- A floor robot finds its dock by an infrared beacon. The receiver sits behind the bumper, which needs a closed window there.
- The seat is the inner side of a frame in the bumper, curved to a radius of 149.8 mm about the robot's upright axis.
- Centred on the seat is an opening 49.6 mm wide and 17.6 high. The frame's face measures 53.3 × 21.3.
- Behind the seat 6 mm are free.
- It must pass infrared, hide the inside, and stay in when the bumper hits furniture many times a day.
- The bumper is PC-ABS, and the joint may not show from outside.
- Needed: 100,000 a year.

The pane has to let infrared through while looking dark, and to take knocks. PC with an infrared-passing tint does both, and it welds to the bumper's PC-ABS, so no clip or screw shows.

It is injection moulded as a plain curved pane 1.5 mm thick. Its outer face has the seat's radius of 149.8 mm, so it touches the frame all round without being bent. A flat pane 53.6 mm wide would stand off by 53.6² / (8 × 149.8) = 2.4 mm at its middle.

At 53.6 × 21.6 mm it overlaps the opening by 2 mm on every side, of which the frame's face gives 1.8 to the weld. The corners are rounded to 4.5 mm. A knock from ahead that reaches the pane is carried by the weld, as the pane sits behind the frame. The mould parts along the curve, and the gate lies on the upper edge, out of the beam.

CAD program (FreeCAD, mm):

```python
"""Bumper window."""

import FreeCAD as App
import Part
from FreeCAD import Vector

WINDOW, WINDOW_Z, WINDOW_R = (50, 18), 54, 149.8

pane = Part.makeCylinder(WINDOW_R, 30, Vector(0, 0, 40))
pane = pane.cut(Part.makeCylinder(WINDOW_R - 1.5, 30, Vector(0, 0, 40)))

wide, high = WINDOW[0] + 3.6, WINDOW[1] + 3.6
outline = Part.makeBox(wide, 13, high, Vector(-wide / 2, -153, WINDOW_Z - high / 2))
corners = [e for e in outline.Edges if e.BoundBox.YLength > 1]
outline = outline.makeFillet(4.5, corners)

pane = pane.common(outline)

result = pane
Part.show(result)
```
